Finished microscope slides fall into this drawer at the front of a stainer, and the user pulls it out to empty it. In mm: x back from the housing front, y from the machine's centre, z from the metal floor it slides on.
- Slides 76 × 26 × 1.2 drop from z 98 through an opening at x 83–169, y 136–187; hold at least 50, about 0.3 kg.
- Closed stop: a panel at x 202.
- Sides: a waste tank reaches y 126.5; a guide rib 2 wide and 6 high is centred on y 127.3; the housing mouth ends at y 194.8, z 64.3.
- A fixed frame edge hangs to z 64 behind x 50.
- The front continues the housing face, which slopes from x 17 at z −7 to x 0 at z 69 at the machine's centre. The face is bowed to a radius of 2300, so across the drawer it lies about 4–8 mm further back.
- Finger space lies below the front.
- Rinsed in water, splashed with methanol; 1,000 a year.

An open tray is enough, since slides arrive by falling. HDPE bears water and methanol and slides on metal without runners. It is injection moulded because the front has to follow a bowed, sloping housing.

Walls are 2.5 mm with 1° draft. The floor is about 59 mm wide inside, which leaves a 26 mm slide 33 mm of room to land askew. The room is about 0.6 L. Fifty of the largest slides take 50 × 76 × 26 × 1.2 = 119 cm³, a fifth of it; how they pile needs a test.

The sides stand 60 mm high, 4 mm under the fixed frame edge. The front rises to 64 mm to fill the mouth. Below the floor it continues as a 7 mm lip, which fingers hook from underneath, so no handle stands out. The back wall meets the panel and stops the drawer flush.

The model, in CadQuery:

```python
"""Slide drawer. Here z counts from the bench, 36 mm below the metal floor that the drawer slides on."""

from math import radians, sqrt, tan
import cadquery as cq

DRAFT = 1
CREASE = 29
SEAM = 105
ROOF = 215
FRONT_BOW, SIDE_BOW, WIDEST = 2300, 2800, 236
SEAM_PLAN, CREASE_PLAN = (0, 236, 445, 30, 14), (17, 218, 433, 26, 12)
BASE = 36
PANEL_X = 202
DRAWER_Y = (128, 194.5)
FASCIA_TOP = 100
DRAWER_TOP = 96
PAN_WALL = 2.5


def at_z(z):
    return cq.Location(cq.Vector(0, 0, z))


def lean(height, angle=DRAFT):
    return height * tan(radians(angle))


def sag(offset, radius):
    return radius - sqrt(radius ** 2 - offset ** 2)


def rect(u, v, radius=0):
    """A rectangle from u[0] to u[1] and from v[0] to v[1]."""
    s = cq.Sketch().push([(sum(u) / 2, sum(v) / 2)]).rect(u[1] - u[0], v[1] - v[0]).reset()
    if radius:
        s = s.vertices().fillet(radius).reset()
    return s


def block(x, y, z, radius=0, taper=0):
    """A block that runs from z[0] to z[1] and narrows by taper on its way."""
    narrow = lean(abs(z[1] - z[0]), taper)
    start = rect(x, y, radius)
    end = rect(
        (x[0] + narrow, x[1] - narrow),
        (y[0] + narrow, y[1] - narrow),
        radius - narrow if radius else 0,
    )
    return cq.Workplane("XY").placeSketch(start.moved(at_z(z[0])), end.moved(at_z(z[1]))).loft(ruled=True)


def corners(sizes):
    """Front and rear corner of a plan, before they are rounded."""
    front, half, rear = sizes[:3]
    x = front
    for _ in range(6):
        y = half - sag(x - WIDEST, SIDE_BOW)
        x = front + sag(y, FRONT_BOW)
    return (x, y), (rear, half - sag(rear - WIDEST, SIDE_BOW))


def plan(sizes, inset=0):
    """The housing from above: bowed front and sides, a straight back."""
    front, half, rear, front_r, rear_r = sizes[0] + inset, *(v - inset for v in sizes[1:])
    (x0, y0), (x1, y1) = corners((front, half, rear))
    return (
        cq.Sketch()
        .arc((x0, y0), (front, 0), (x0, -y0))
        .arc((x0, -y0), (WIDEST, -half), (x1, -y1))
        .segment((x1, -y1), (x1, y1))
        .arc((x1, y1), (WIDEST, half), (x0, y0))
        .assemble()
        .vertices("<X")
        .fillet(front_r)
        .reset()
        .vertices(">X")
        .fillet(rear_r)
        .reset()
    )


def walls(levels):
    """A ruled body through (z, plan, inset)."""
    sections = [plan(sizes, inset).moved(at_z(z)) for z, sizes, inset in levels]
    return cq.Workplane("XY").placeSketch(*sections).loft(ruled=True)


def pan_form(span, top, inset):
    """The drawer as a solid body, or with an inset its inside. Its front follows the housing's."""
    rim = ROOF / 2 if inset else FASCIA_TOP
    spread = lean(rim - FASCIA_TOP) - inset
    return block(
        (-10, PANEL_X + lean(rim - top) - inset),
        (span[0] - spread, span[1] + spread),
        (rim, BASE + inset),
        radius=6 - inset,
        taper=DRAFT,
    ).intersect(walls([(CREASE, CREASE_PLAN, inset), (SEAM, SEAM_PLAN, inset)]))


def pan_outside(span, top):
    narrow = lean(FASCIA_TOP - BASE)
    # the finger lip under the front
    lip = (
        walls([(CREASE, CREASE_PLAN, 0), (SEAM, SEAM_PLAN, 0)])
        .cut(walls([(CREASE - 1, CREASE_PLAN, 2), (BASE + 1, CREASE_PLAN, 2.2)]))
        .intersect(block((-10, 60), (span[0] + narrow, span[1] - narrow), (BASE, CREASE - 1), taper=DRAFT))
    )
    return pan_form(span, top, 0).union(lip)


def pan_room(span, top):
    return pan_form(span, top, PAN_WALL).union(
        block((24, 300), (span[0] - 60, span[1] + 60), (top, SEAM), taper=-20)
    )


span = DRAWER_Y
top = DRAWER_TOP

result = pan_outside(span, top).cut(pan_room(span, top))
```
